Two identical contacts meet face to face in a vacuum switch that breaks 1,250 A at 1.14 kV, 300,000 times. Each is brazed to a copper stem whose flat end is 38 mm across, with a central spigot 12 mm in diameter and 1.2 high. With the contacts closed, the two stem ends stand 10 mm apart. Together the pair may lose 3 mm to erosion, not always shared evenly. They close at up to 0.25 m/s and are then pressed together with up to 400 N. A live shield with a 49.8 mm bore surrounds them, and the open gap, nominally 3 mm, must hold a 40 kV impulse. Yearly need: 40,000.

Copper-chromium conducts well, while the chromium resists erosion and keeps the faces from welding hard. The two metals hardly dissolve in each other, so the powder is pressed and sintered in vacuum, then turned dry to stay clean.

The stem spacing gives each disc 5 mm. The socket in the back is 12.2 mm across and 1.3 deep, leaving 3.7 mm above it. If one disc took all 3 mm of wear, 0.7 would still cover the spigot.

At 40 mm the disc overhangs the stem by 1 mm all round, so the arc burns on contact metal and not on the stem's edge. It leaves 4.9 mm to the shield, more than the open gap. A 2 mm radius round the face keeps the field down at the edge; the back has 0.5. The face is plain, since only load current is broken.

The model, in FreeCAD:

```python
"""Contact. A butt contact, lying on its back."""

import FreeCAD as App
import Part
from FreeCAD import Vector

BRAZE_PLAY = 0.2  # on the diameter of a brazed seat
CONTACT_D, CONTACT_T, CONTACT_R, BACK_R = 40, 5, 2, 0.5
SPIGOT_D = 12
SOCKET_DEPTH = 1.3

contact = Part.makeCylinder(CONTACT_D / 2, CONTACT_T)
front = [e for e in contact.Edges if e.CenterOfMass.z > CONTACT_T - 0.01]
contact = contact.makeFillet(CONTACT_R, front)
back = [e for e in contact.Edges if e.CenterOfMass.z < 0.01]
contact = contact.makeFillet(BACK_R, back)
socket = Part.makeCylinder((SPIGOT_D + BRAZE_PLAY) / 2, SOCKET_DEPTH)

result = contact.cut(socket)
Part.show(result)
```
